Fine dirt has to stay in the filter basket of a pool cleaner. The basket is moulded in PP. Its front wall is a grid of twelve openings, and we need the filter medium for it.

From the wall's foot and its middle line: six columns, each 33 mm wide, spaced 39 mm, with openings from 14 to 70 mm and from 76 to 128 mm up. On the inside the floor is 2 mm up, and the side walls stand 126 mm to each side at the foot. Water flows from inside the basket outward.

When clogged, the medium sees up to 0.05 bar, and the owner then hoses it clean. No dirt may pass round its edges. Chlorinated water, wet leaves, sand. 40,000 a year.

I put one piece of cloth over all twelve openings, on the inside of the wall. There the flow presses it against the grid, and the grid takes the load. A clogged opening of 33 × 56 mm sees 0.005 × 33 × 56 = 9 N, spread along its edge. On the outside the same force would pull at the seam.

PP microfibre cloth, 0.5 mm thick, holds fine dirt and can be welded to a PP basket, so there is no glue in the water and no frame to trap leaves.

The outline leaves a land of 6 mm round the outer openings for the weld: 240 × 126 mm, from 8 to 134 mm up. That stays clear of the floor and the side walls. The corners have a 3 mm radius, so that no sharp tip starts to lift. A flat shape without holes is die-cut straight from the roll.

CAD program (FreeCAD, mm):

```python
"""Front mesh."""

import FreeCAD as App
import Part
from FreeCAD import Vector

PANE_PITCH, PANE_W, PANE_ROWS = 39, 33, {"front": [(14, 70), (76, 128)]}
PANES_Y = [PANE_PITCH * (k - 2.5) for k in range(6)]
MESH_T = 0.5
MESH_R = 3
MESH_LAND = 6

which = "front"

# The cloth lies inside its grid, where the flow presses it on.
rows, half = PANE_ROWS[which], PANES_Y[-1] + PANE_W / 2 + MESH_LAND
low, high = rows[0][0] - MESH_LAND, rows[-1][1] + MESH_LAND

cloth = Part.makeBox(2 * half, high - low, MESH_T, Vector(-half, low, 0))
corners = [e for e in cloth.Edges if e.BoundBox.ZLength > MESH_T / 2]
cloth = cloth.makeFillet(MESH_R, corners)

result = cloth
Part.show(result)
```
